Background: a 9.2 kg battery stands on the deck of a wheeled robot. It must not lift or shift sideways when the robot is carried, tipped or driven over an edge.

- Battery: 168 mm long, 260 mm wide across the robot, 210 mm high.
- Its terminals, 18 mm across, stand 50 mm ahead of its middle and 95 mm to each side; keep clear of them.
- The deck has four M5 threads, 10 mm ahead of and behind the battery's middle and 157 mm to each side.
- A foam pad, 40 × 200 mm and 10 mm thick, lies between this part and the battery's top and works when squeezed by 3 mm.
- Load: 90 N upward or sideways.
- It is removed at each battery change. Quantity: 600 a year.

One bent strip can hold the battery down and fence it in sideways. I laser-cut it from 2 mm mild steel and brake it: first the two feet, then the two upper corners. Zinc plating is enough indoors.

Inside it is 262 mm wide, which leaves 1 mm on each side of the battery. Its top's underside is 217 mm above the deck, so the 10 mm pad has 7 mm and is squeezed by the 3 mm asked for. The pad also takes up differences in battery height.

The strip is 40 mm wide, like the pad, and passes 21 mm behind the terminals. As a plain beam over 262 mm, 90 N spread along the 200 mm pad gives 3,650 N mm on 26.7 mm³, or 137 MPa. Each foot takes two M5 screws through 5.5 mm holes.

The model, in FreeCAD:

```python
"""Battery strap."""

import math
import FreeCAD as App
import Part
from FreeCAD import Vector

DECK_Z = 110
DECK_T = 6
BATTERY = (168, 260, 210)
STRAP_W = 40
STRAP_SCREW = (10, 157)
BATTERY_PAD = (40, 200, 10)
PAD_SQUEEZE = 3
THIN = 2
THIN_R = 2
CLEAR = {3: 3.4, 4: 4.5, 5: 5.5, 6: 6.6, 8: 9, 10: 11}
SIDES = (1, -1)


def corners(a, b):
    return [(i * a / 2, j * b / 2) for i in SIDES for j in SIDES]


DECK_TOP = DECK_Z + DECK_T
STRAP_Z = DECK_TOP + BATTERY[2] + BATTERY_PAD[2] - PAD_SQUEEZE
STRAP_HOLES = corners(2 * STRAP_SCREW[0], 2 * STRAP_SCREW[1])


def rounded(points, x):
    """A face across the X axis at x, through corners (y, z) or (y, z, radius)."""
    places = [Vector(x, p[0], p[1]) for p in points]
    bends = []
    for i, p in enumerate(points):
        corner = places[i]
        if len(p) > 2:
            a = (places[i - 1] - corner).normalize()
            b = (places[(i + 1) % len(places)] - corner).normalize()
            half = a.getAngle(b) / 2
            start = corner + a * (p[2] / math.tan(half))
            middle = corner + (a + b).normalize() * (p[2] / math.sin(half) - p[2])
            stop = corner + b * (p[2] / math.tan(half))
            bends.append((start, middle, stop))
        else:
            bends.append((corner,))
    edges = []
    for i, bend in enumerate(bends):
        edges.append(Part.LineSegment(bends[i - 1][-1], bend[0]).toShape())
        if len(bend) > 1:
            edges.append(Part.Arc(*bend).toShape())
    return Part.Face(Part.Wire(edges))


def bore(places, d, depth=20):
    """Drills for holes that go through a wall at these places."""
    return [Part.makeCylinder(d / 2, depth, Vector(x, y, -depth / 2)) for x, y in places]


inside, end, high = BATTERY[1] / 2 + 1, STRAP_SCREW[1] + 10, STRAP_Z - DECK_TOP
outside, top, outer_r = inside + THIN, high + THIN, THIN_R + THIN

near = [(-end, 0), (-inside, 0, outer_r), (-inside, high, THIN_R), (inside, high, THIN_R), (inside, 0, outer_r), (end, 0)]
far = [(-end, THIN), (-outside, THIN, THIN_R), (-outside, top, outer_r), (outside, top, outer_r), (outside, THIN, THIN_R), (end, THIN)]

strap = rounded(near + far[::-1], -STRAP_W / 2).extrude(Vector(STRAP_W, 0, 0))
strap = strap.cut(bore(STRAP_HOLES, CLEAR[5]))

result = strap
Part.show(result)
```
